Under the drone's frame hang two hose forks, plastic fittings where one 8 mm hose splits into two. Each needs a bracket to hold it.

Take the frame's underside as zero height, and the fork's flat side as zero across. The fork has a cross hole for an M3 screw, 13 mm below the frame. The frame has an M3 stud, 8 mm long with its head flush in the 2 mm plate, 13 mm out from the fork's side, in line with the screw. The hose's axis lies 5.25 mm behind that side.

Pressure in the hose can load the fork with 20 N, up or down. Spray and rinse water reach everything here. A mechanic must reach both fasteners from below. Yearly need: 2,400.

Two flat faces at a right angle, each with one screw, make this a plain angle. At 2,400 a year a laser and a press brake are enough. 5052-H32 bends well and resists the wet; annealed 5052 would be too soft for the load below.

Both legs are 19 mm long outside and 14 mm wide, from 1.5 mm sheet, with a 3.4 mm hole 13 mm from the corner. That leaves each nut and screw head clear of the bend and over 4 mm of metal past the hole. The legs are alike, so the bracket can't be fitted the wrong way round.

The load acts 18 mm from the stud: 20 N × 18.25 mm = 365 N mm. On the 10.6 x 1.5 mm left beside the hole this gives about 92 MPa, roughly half of the sheet's yield.

The model, in build123d:

```python
"""Fork bracket. Hangs a hose fork under the frame. Drawn upside down: z runs down from the frame's underside, y out from the fork's side"""

from build123d import *

CLEAR = {3: 3.4, 4: 4.5, 5: 5.5}  # clearance holes for metric screws
FORK_ANGLE_L = 19
FORK_ANGLE_HOLE = 13
ANGLE_W = 14
ANGLE_T = 1.5


def rounded(points):
    """A polygon through (x, y) or (x, y, corner radius)."""
    with BuildSketch() as face:
        Polygon(*[point[:2] for point in points], align=None)
        for x, y, radius in [point for point in points if len(point) == 3]:
            fillet(face.vertices().sort_by_distance((x, y, 0))[0], radius)
    return face.sketch


def bent_strip(path, thickness):
    """The section of sheet that lies left of a path, bent with an inside radius of one thickness."""
    ways = [(Vector(b) - Vector(a)).normalized() for a, b in zip(path, path[1:])]
    near, far = [], []
    for point, a, b in zip(path, ways[:1] + ways, ways + ways[-1:]):
        other, turn = Vector(point) + Vector(0, 0, 1).cross(a + b) * (thickness / (1 + a.dot(b))), a.cross(b).Z
        radii = [] if abs(turn) < 1e-6 else [2 * thickness, thickness][::1 if turn > 0 else -1]
        near.append((*point, *radii[:1]))
        far.append((other.X, other.Y, *radii[1:]))
    return rounded(near + far[::-1])


section = bent_strip([(0, FORK_ANGLE_L), (0, 0), (FORK_ANGLE_L, 0)], ANGLE_T)
with BuildPart() as bracket:
    extrude(Plane.YZ * section, ANGLE_W / 2, both=True)
    with Locations((0, FORK_ANGLE_HOLE), Plane.XZ.shift_origin((0, 0, FORK_ANGLE_HOLE))):
        Cylinder(CLEAR[3] / 2, 4 * ANGLE_T, mode=Mode.SUBTRACT)

result = bracket.part
```
